We need 120 edgings a year for a hatch on the back of an aircraft, through which an autopilot of 84 x 44 x 22 mm is lifted out. The skin is 0.5 mm sheet on a 4 mm foam core, which is cut away round the edging with 0.3 mm of play, and the hatch is 172 x 130 mm with 8 mm corners, 1.2 mm thick and flush with the skin; from the hatch's centre, x across and y aft, it has countersunk M3 screws at (±78, ±57) and (0, ±57), each in a conical pad that reaches 2.8 mm below the outer surface and is 7 mm wide at its end. The edging may use the space out to y -75 and +74, where a bulkhead and a spar's flange stand, and holds the hatch against about 15 N of suction at 33 m/s.

The sheet is too thin to hold a thread or support a flush hatch, so a ring is bonded under its edge. I print it in PA12 because it follows the curved back and carries six bosses.

The ring reaches 4.5 mm outward under the skin for the bond and 9 mm inward as a ledge. The opening is 154 x 112 mm, less 4.5 mm at each boss, which is ample for the autopilot. It is 181 x 139 mm outside, which fits between bulkhead and spar.

Its thickness is 2.7 mm. A rebate for the hatch leaves 2.0 mm under the ledge and 0.1 mm of play below the hatch. The rebate is 0.6 mm larger than the hatch all round, to allow for printing.

At each screw an 11 mm boss reaches 8 mm below the outer surface. A conical seat takes the hatch's pad, and a 4 mm hole below it takes an M3 insert.

The part in CadQuery (millimetres):

```python
"""Avionics frame.

Drawn about the aircraft's datum: x across, y aft from the nose face, z up from the propeller's axis. The hatch's centre is at x 0, y 269.
"""

import math
import cadquery as cq

DEPTH_AT = (0.06, 0.25, 0.55, 0.85)  # shares of the chord at which a row gives its depths
ROWS = [  # inside of the skins: x; y and z of the leading and trailing edge; four depths below the chord; four heights above it
    (0, -32, 843, 0, -20, 36, 48, 47, 24, 39, 78, 92, 37),
    (30, -1, 840, 0, -20, 35, 47, 46, 24, 41, 77, 91, 37),
    (70, 42, 828, 1, -21, 31, 45, 42, 22, 40, 72, 88, 35),
    (130, 97, 801, 4, -21, 25, 38, 36, 19, 35, 65, 80, 31),
    (210, 150, 757, 7, -20, 19, 28, 28, 14, 29, 55, 66, 23),
    (300, 201, 736, 7, -18, 16, 21, 24, 10, 24, 45, 49, 14),
    (400, 256, 738, 6, -17, 14, 21, 22, 9, 21, 37, 33, 9),
    (500, 311, 749, 5, -16, 13, 21, 20, 9, 19, 33, 27, 7),
    (620, 376, 779, 4, -16, 12, 20, 19, 9, 17, 30, 24, 6),
    (1800, 1048, 1193, 4, 0, 3, 5, 4, 2, 5, 9, 7, 2),
]
SKIN = 0.5
BOND = 0.1  # bond line
PRINT_PLAY = 0.4  # added on every side of the rebate
CORNERS = ((-78, 212), (78, 212), (78, 326), (-78, 326))  # corner screws
BETWEEN = (1, 0, 1, 0)  # further screws on each side
MARGIN = 8  # edge distance
THREAD = 3
FRAME_T = 2.7  # thickness of the hatch's frame
COVER_T = 1.2
COVER_GAP = 0.2
LEDGE = 9
LAP = 4.5
PAD = 2.8
PAD_D = 7
BOSS_D = 11
BOSS_END = 8
BORE_D = THREAD + 1  # brass inserts


def row_slopes():
    """Slopes of a fair curve through the rows: level on the centre line, straight from the last row but one."""
    steps = [b[0] - a[0] for a, b in zip(ROWS, ROWS[1:])]
    rates = [[(v - u) / h for u, v in zip(a, b)] for a, b, h in zip(ROWS, ROWS[1:], steps)]
    slopes = [[1] + [0] * 12, *rates[1:], rates[-1]]
    for _ in range(30):
        for k in range(1, len(ROWS) - 2):
            a, b = steps[k - 1], steps[k]
            slopes[k] = [(3 * (b * p + a * q) - b * s - a * t) / (2 * (a + b)) for p, q, s, t in zip(rates[k - 1], rates[k], slopes[k - 1], slopes[k + 1])]
    return slopes


SLOPES = row_slopes()


def row(x):
    """The row at any x, without its x."""
    k = min(sum(r[0] <= abs(x) for r in ROWS), len(ROWS) - 1)
    h = ROWS[k][0] - ROWS[k - 1][0]
    t = (abs(x) - ROWS[k - 1][0]) / h
    ends = zip(ROWS[k - 1], ROWS[k], SLOPES[k - 1], SLOPES[k])
    return [(1 + 2 * t) * (1 - t) ** 2 * a + t * (1 - t) ** 2 * h * p + t * t * (3 - 2 * t) * b + t * t * (t - 1) * h * q for a, b, p, q in ends][1:]


def chord_y(x, share):
    lead, trail = row(x)[:2]
    return lead + (trail - lead) * share


def profile(x, s):
    """y and z of the upper skin on the section at x; s is the root of the share of the chord."""
    lead, trail, z0, z1, *depths = row(x)
    u = s * s
    depth = sum(d * s * (1 - u) / (math.sqrt(a) * (1 - a)) * math.prod((u - b) / (a - b) for b in DEPTH_AT if b != a) for a, d in zip(DEPTH_AT, depths[4:]))
    return lead + (trail - lead) * u, z0 + (z1 - z0) * u + depth


def normal(x, s):
    (ya, za), (yb, zb), (yc, zc), (yd, zd) = profile(x - 0.05, s), profile(x + 0.05, s), profile(x, s - 1e-4), profile(x, s + 1e-4)
    n = ((yb - ya) * (zd - zc) - (zb - za) * (yd - yc), -0.1 * (zd - zc), 0.1 * (yd - yc))
    return tuple(v / math.hypot(*n) for v in n)


def s_at(x, y):
    lead, trail = row(x)[:2]
    return math.sqrt(min(max((y - lead) / (trail - lead), 1e-6), 1))


def height(x, y, out):
    s = s_at(x, y)
    return profile(x, s)[1] + out / normal(x, s)[2]


def spaced(a, b, count):
    return [a + (b - a) * k / count for k in range(count + 1)]


def fair(points):
    return cq.Edge.makeSpline([cq.Vector(*p) for p in points], parameters=spaced(0, 1, len(points) - 1))


def on_skin(x, y, out=SKIN):
    """A place on the skin, with z pointing out."""
    return cq.Plane(origin=(x, y, height(x, y, out)), normal=normal(x, s_at(x, y))).location


def chordwise(x, y0, y1, out, count=10):
    return [(x, y, height(x, y, out)) for y in (chord_y(x, s * s) for s in spaced(s_at(x, y0), s_at(x, y1), count))]


def layer(box, out0, out1):
    """Over the box (x0, x1, y0, y1): what lies between two distances from the mould line."""
    x0, x1, y0, y1 = box
    sections = []
    for x in spaced(x0, x1, max(round((x1 - x0) / 8), 4)):
        lead = chord_y(x, 0) + 6
        face = chordwise(x, (y0 + lead + math.hypot(y0 - lead, 8)) / 2, y1, out0)
        back = chordwise(x, face[0][1], y1, out1)[::-1]
        sections.append(
            cq.Wire.assembleEdges(
                [
                    fair(face),
                    cq.Edge.makeLine(cq.Vector(*face[-1]), cq.Vector(*back[0])),
                    fair(back),
                    cq.Edge.makeLine(cq.Vector(*back[-1]), cq.Vector(*face[0])),
                ]
            )
        )
    return cq.Workplane(obj=cq.Solid.makeLoft(sections))


def hatch_outline(grow=0.0):
    """A cover's outline, its corner screws with their margin all round, as a body that reaches through the whole aircraft."""
    amount = MARGIN + grow
    return (
        cq.Workplane("XY")
        .workplane(offset=-130)
        .polyline(CORNERS)
        .close()
        .offset2D(amount, "arc" if amount > 0 else "intersection")
        .extrude(260)
    )


def hatch_box():
    xs, ys = zip(*CORNERS)
    reach = MARGIN + LAP + 4
    return min(xs) - reach, max(xs) + reach, min(ys) - reach - 4, max(ys) + reach


def hatch_screws():
    sides = zip(CORNERS, CORNERS[1:] + CORNERS[:1], BETWEEN)
    return [on_skin(x, y) for a, b, n in sides for x, y in zip(spaced(a[0], b[0], n + 1)[:-1], spaced(a[1], b[1], n + 1))]


ring = hatch_outline(LAP).cut(hatch_outline(-LEDGE))
rebate = layer(hatch_box(), SKIN + 1, SKIN - COVER_T - BOND).intersect(hatch_outline(COVER_GAP + PRINT_PLAY))
frame = layer(hatch_box(), -BOND, -BOND - FRAME_T).intersect(ring).cut(rebate)

# screw bosses and the seats in them, drawn from the outside of the skin
boss = (
    cq.Workplane("XY")
    .workplane(offset=-BOSS_END)
    .circle(BOSS_D / 2)
    .extrude(BOSS_END - SKIN - FRAME_T + 1)
)
seat = (
    cq.Workplane("XZ")
    .polyline(
        [
            (0, 0),
            ((PAD_D + 0.4) / 2 + PAD, 0),
            ((PAD_D + 0.4) / 2, -PAD),
            (BORE_D / 2, -PAD),
            (BORE_D / 2, -PAD - BOSS_END),
            (0, -PAD - BOSS_END),
        ]
    )
    .close()
    .revolve(360, (0, 0, 0), (0, 1, 0))
)
spots = hatch_screws()
for spot in spots:
    frame = frame.union(cq.Workplane(obj=boss.val().moved(spot)))
for spot in spots:
    frame = frame.cut(cq.Workplane(obj=seat.val().moved(spot)))

result = frame
```
